Instruments lie side by side in a plastic drawer liner, each across two supports 140 mm apart, and a robot lifts them out one at a time. Handles are 6 to 25 mm thick; the gripper's fingertips reach 6 mm below the instrument's centre line and, when open, take 25.3 mm to each side of it. The liner's flat floor is at least 562 mm long, the drawer starts and stops at 5 m/s² along the instruments, and each table has 32 supports, 800 a year. Half of them stand in shallow drawers, whose liners run out to the robot through a window that ends 30.4 mm above the liner's floor.

Each instrument has to lie in a known lane, clear of the floor, and stay there when the drawer jerks. A strip of EPDM rubber does it: soft to the tools, and with good grip. Its profile is cut from 8 mm sheet, so 800 a year need no mould.

The strip is 560 long, with 14 notches at a pitch of 40. That leaves 2.2 mm between an open fingertip and a 25 mm handle in the next lane.

The notches are round, 13 in radius and 10.8 deep, in a strip 15 high. Every handle up to 25 mm lies on the bottom, and a thin round one rolls back to the middle. The 4.2 mm of rubber below each notch lifts a 6 mm handle's centre to 4.2 + 3 = 7.2, so fingertips pass 1.2 mm above the floor. With nothing to wedge it, a handle needs a friction coefficient of 5 / 9.81 = 0.51 to stay put at 5 m/s². Dry rubber on smooth metal gives about 0.6 or more; wet, it can give less, so instruments must be laid in dry.

The notches are round for the sake of the shallow drawers' window. A 25 mm handle's top stands 4.2 + 25 = 29.2 above the floor, and clears the edge by 1.2 mm. In right-angled notches over 5 mm of rubber it would stand at 5 + 12.5 × 2.414 = 35.2, and strike the edge by 4.8 mm.

CAD program (FreeCAD, mm):

```python
"""Comb. Round notches keep each instrument in its lane, high enough for the fingertips and low enough for the window."""

import FreeCAD as App
import Part
from FreeCAD import Vector

COMB_T = 8
COMB_H = 15
COMB_ROOT = 4.2
COMB_R = 13  # lets a 25 mm handle down to the notch's bottom
COMB_PITCH = 40
COMB_NOTCHES = 14

half = COMB_NOTCHES * COMB_PITCH / 2
comb = Part.makeBox(2 * half, COMB_T, COMB_H, Vector(-half, -COMB_T / 2, 0))
notches = [
    Part.makeCylinder(
        COMB_R,
        COMB_T + 2,
        Vector(-half + (i + 0.5) * COMB_PITCH, -COMB_T / 2 - 1, COMB_ROOT + COMB_R),
        Vector(0, 1, 0),
    )
    for i in range(COMB_NOTCHES)
]

result = comb.cut(notches)
Part.show(result)
```
